Shaft for a 5,000 rpm servo motor. Positions run rearward from the mounting face.

- Output: 11 k6, −22.7 to 0.3; key 4 x 4 x 16, its floor 8.5 from the far side; M4 end thread.
- Rubber seal for 15 mm, 1.8 to 6.8; replaceable.
- Bearing 15 x 11 from 9.5.
- Two press-on rings, bore 17.96, 3 thick, at 23 and 102. Between them laminations, bore 18.04, each with a 2.96 mm tab reaching in to radius 7.9.
- Guide bore 15.4, 117 to 119.
- Bearing 12 x 8 from 119.5, with a 12 mm circlip.
- Encoder hub: taper 1:10, 9.25 across at 131, 8 long, drawn on by an M4 screw.

Loads: 8.2 N m, reversing; 240 N at the output's middle. Pressing on the rear bearing pushes up to 3.6 kN against the tip. The price is tight. 10,000 a year.

Bearings, rings and laminations slide on from one end or the other, so the shaft is thickest at a 20 mm collar, from 20.5 to 23, and steps down both ways. The collar stops the front bearing on one side and the first ring on the other.

It's turned from C45 and ground between centres. A bare M4 hole meets its end face at a sharp edge, which can't run true on a grinder's points, so each hole opens in a 60° countersink, 5.5 across. Undercuts 0.2 deep let the wheel run out at the bearings' and core's shoulders. Both journals are 0.01 tight.

At the key's inner end, an 8.5 mm round carries 8,200 / 121 = 68 MPa in shear, before notch effects; C45 yields above 300 in tension, so above 170 in shear. The press puts 3,600 N / 55 mm² = 65 MPa on the tip, whose face the countersink narrows from 66 mm².

The laminations' keyway is 3 wide and opens to the rear, so that they can be threaded on. The neck is 15, with 0.2 a side in the guide bore. The seal's land is 14.95 with a long lead-in. It stays unhardened for the price, so it will wear sooner.

The part in build123d (millimetres):

```python
"""Shaft."""

from math import radians, tan
from build123d import *

BEARING_FIT = 0.01
KEY_FIT = 0.03
EDGE = 0.5
BREAK = 0.3
FRONT_BEARING, FRONT_BEARING_Z = (15, 35, 11, 21.4), 9.5
REAR_BEARING, REAR_BEARING_Z = (12, 28, 8, 17.1), 119.5
CLIP_Z = REAR_BEARING_Z + REAR_BEARING[2]
CLIP_D = 11.5
CLIP_GROOVE = 1.1
LAND_LEAD = (1, 1.8)
END_TAP = (4, 3.3, 12.5, 14.5)
CENTRE_D = 5.5  # countersinks of 60 degrees on both end holes, for grinding between centres
SHAFT_D, SHAFT_TIP, SHAFT_SHOULDER, SEAL_LAND = 11 + BEARING_FIT, -22.7, 0.3, 14.95
KEY = 4
KEY_L = 16
KEY_FLOOR = 3
KEY_Z = -13.5
COLLAR_D, CORE_SEAT, NECK_D = 20, 18, 15
TAPER_Z, TAPER_D, TAPER_L, TAPER = 131, 9.25, 8, 1 / 10
UNDERCUT_W, UNDERCUT, FILLET = 1.1, 0.2, 0.4
SHAFT_END = TAPER_Z + TAPER_L
STACK_Z = 26
STACK = 76
STACK_END = STACK_Z + STACK
TAB_W = 3
TAB_FLOOR = 7.8
RING_T = 3


def lean(height, angle):
    return height * tan(radians(angle))


def outline(corners, plane=Plane.XY):
    """A closed sketch through corners (x, y) or (x, y, radius)."""
    with BuildSketch(plane) as sketch:
        Polygon(*[c[:2] for c in corners], align=None)
        for radius in {c[2] for c in corners if len(c) > 2}:
            spots = [Vector(*c[:2]) for c in corners if c[2:] == (radius,)]
            fillet([v for v in sketch.vertices() if any((Vector(v) - s).length < 1e-4 for s in spots)], radius)
    return sketch.sketch


def half_section(*corners):
    """The sketch of a round piece, through corners (radius, z)."""
    return outline(corners, Plane.XZ)


def tapped_hole(thread, core, thread_depth, depth):
    """A blind tapped hole, down from z = 0, with the drill's point."""
    with BuildPart() as hole:
        revolve(half_section((0, 0), (thread / 2, 0), (thread / 2, -thread_depth), (core / 2, -thread_depth),
                             (core / 2, -depth), (0, -depth - lean(core / 2, 31))))
    return hole.part


SEAL_SEAT = (SEAL_LAND, SHAFT_SHOULDER, FRONT_BEARING_Z - 1)
FRONT_JOURNAL = (FRONT_BEARING[0] + BEARING_FIT, FRONT_BEARING_Z - 1, FRONT_BEARING_Z + FRONT_BEARING[2])
CORE_JOURNAL = (CORE_SEAT, STACK_Z - RING_T, STACK_END + RING_T)
REAR_JOURNAL = (REAR_BEARING[0] + BEARING_FIT, REAR_BEARING_Z, TAPER_Z)

def undercut(d, z, way):
    return [(d / 2, z + way * UNDERCUT_W), (d / 2 - UNDERCUT, z + way * UNDERCUT_W), (d / 2 - UNDERCUT, z)][::-way]

def lead_in(d, z, way):
    return [(d / 2 - EDGE, z), (d / 2, z + way * EDGE)][::way]

front, rear, core_end = FRONT_JOURNAL[0], REAR_JOURNAL[0], CORE_JOURNAL[2]
with BuildPart() as shaft:
    revolve(half_section(
        (0, SHAFT_TIP), *lead_in(SHAFT_D, SHAFT_TIP, 1), (SHAFT_D / 2, SHAFT_SHOULDER, FILLET),
        (SEAL_LAND / 2 - LAND_LEAD[0], SHAFT_SHOULDER), (SEAL_LAND / 2, SHAFT_SHOULDER + LAND_LEAD[1]),
        (SEAL_LAND / 2, SEAL_SEAT[2]), (front / 2, SEAL_SEAT[2]), *undercut(front, FRONT_JOURNAL[2], -1),
        (COLLAR_D / 2, FRONT_JOURNAL[2]), (COLLAR_D / 2, CORE_JOURNAL[1]), *undercut(CORE_SEAT, CORE_JOURNAL[1], 1),
        *lead_in(CORE_SEAT, core_end, -1), (NECK_D / 2, core_end, FILLET),
        (NECK_D / 2, REAR_BEARING_Z - BREAK), (NECK_D / 2 - BREAK, REAR_BEARING_Z), *undercut(rear, REAR_BEARING_Z, 1),
        (rear / 2, CLIP_Z), (CLIP_D / 2, CLIP_Z), (CLIP_D / 2, CLIP_Z + CLIP_GROOVE), (rear / 2, CLIP_Z + CLIP_GROOVE),  # DIN 471 groove
        *lead_in(rear, TAPER_Z, -1), (TAPER_D / 2, TAPER_Z, FILLET), ((TAPER_D - TAPER * TAPER_L) / 2, SHAFT_END), (0, SHAFT_END)))
    with Locations(Location((0, 0, SHAFT_TIP), (180, 0, 0)), (0, 0, SHAFT_END)):
        add(tapped_hole(*END_TAP), mode=Mode.SUBTRACT)
        Cone(0, CENTRE_D / 2, lean(CENTRE_D / 2, 60), align=(Align.CENTER, Align.CENTER, Align.MAX), mode=Mode.SUBTRACT)
    # Keyways: a closed one for the output key, an open one for the laminations' tabs
    with BuildSketch(Plane.ZX.offset(KEY_FLOOR)):
        with Locations((KEY_Z, 0)):
            SlotCenterToCenter(KEY_L - KEY, KEY - KEY_FIT)  # P9
    extrude(amount=KEY, mode=Mode.SUBTRACT)
    with BuildSketch(Plane.ZX.offset(TAB_FLOOR)):
        with Locations(((STACK_Z + core_end + TAB_W) / 2, 0)):
            SlotCenterToCenter(core_end + TAB_W - STACK_Z, TAB_W)
    extrude(amount=TAB_W, mode=Mode.SUBTRACT)

result = shaft.part
```
